- Joins a drone's leg to the middle of its skid.
- Datum: the skid's axis, 15 mm above the ground. The leg's axis meets it at a right angle and leans 12° from upright; heights above the datum are along the leg.
- Skid: carbon tube of 16 mm, running right through, with a 3.1 mm cross hole on the leg's axis.
- Leg: carbon tube of 20 mm whose end stands 11 mm above the datum, with a 3.1 mm cross hole at 30 mm. Both holes run across the skid.
- Foam sleeves on the skid begin 36 mm to either side.
- M3 × 30 screws with lock nuts are in stock.
- Landing: 188 N up through the middle, or 94 N at the skid's end, 186 mm away.
- Wet grass, grit, sun and frost.
- 200 a year.

Two crossing sockets with a blend between them would need a mould with several slides. At 200 a year printing in PA12 powder is the better choice, and it is tough in the cold.

Both bores have 0.2 mm of play for the printed surface, and through bolts hold the tubes. The skid's socket is 48 mm long with a 3.4 mm wall. The leg's reaches to 44 mm, which grips 33 mm of tube in a 2.9 mm wall, and 2.9 mm of floor separate the bores.

A landing on the skid's end is the worst case: 94 N × 186 mm = 17.5 N m. A cone joins the leg's socket to the skid's. At the floor of the leg's bore this load makes about 20 MPa, under half of what PA12 bears. As the leg leans, 3.6 N m of it twist the tee on the leg; the leg's bolt takes them, and presses on the socket's wall with about 22 MPa.

Both bolts have flat seats 12.5 mm from the middle, so one screw length serves: 25 mm of grip leaves 5 mm for the nut.

The model, in build123d:

```python
"""Skid tee. The skid runs along y through the origin; the leg stands along z."""

from build123d import *

CLEAR = {2.5: 2.9, 3: 3.4, 4: 4.5, 5: 5.5, 6: 6.6}
LEAD = 0.5  # lead-in chamfer of the bores
SKID_D = 16
LEG_D = 20
SOCKET_D = 26
TEE_D = 23
TEE_L = 48
TEE_H = 44
TEE_FLOOR = 11
TEE_BOLT = 30
TEE_FLAT = 12.5
TEE_PLAY = 0.2
UP = (Align.CENTER, Align.CENTER, Align.MIN)
DOWN = (Align.CENTER, Align.CENTER, Align.MAX)
CUT = Mode.SUBTRACT


def drill(d, depth):
    """A hole from each current location downward."""
    Cylinder(d / 2, depth, align=DOWN, mode=CUT)


def lead_in(d, size=LEAD):
    Cone(d / 2, d / 2 + size, size, align=DOWN, mode=CUT)


with BuildPart() as tee:
    Cylinder(TEE_D / 2, TEE_L, rotation=(90, 0, 0))
    with Locations((0, 0, TEE_FLOOR + 3)):
        Cylinder(SOCKET_D / 2, TEE_H - TEE_FLOOR - 3, align=UP)
        Cone(TEE_D / 2 - 1, SOCKET_D / 2, TEE_FLOOR + 3, align=DOWN)
    with Locations((0, 0, 0), (0, 0, TEE_BOLT)):
        Cylinder(4.5, 2 * TEE_FLAT, rotation=(0, 90, 0))
        with Locations(Rot(0, 90, 0), Rot(0, -90, 0)):
            Hole(CLEAR[3] / 2)
            with Locations((0, 0, TEE_FLAT + 2)):
                drill(8, 2)
    with Locations((0, 0, TEE_H)):
        drill(LEG_D + TEE_PLAY, TEE_H - TEE_FLOOR)
        lead_in(LEG_D + TEE_PLAY)
    with Locations(Rot(90, 0, 0), Rot(-90, 0, 0)), Locations((0, 0, TEE_L / 2)):
        drill(SKID_D + TEE_PLAY, TEE_L)
        lead_in(SKID_D + TEE_PLAY)

result = tee.part
```
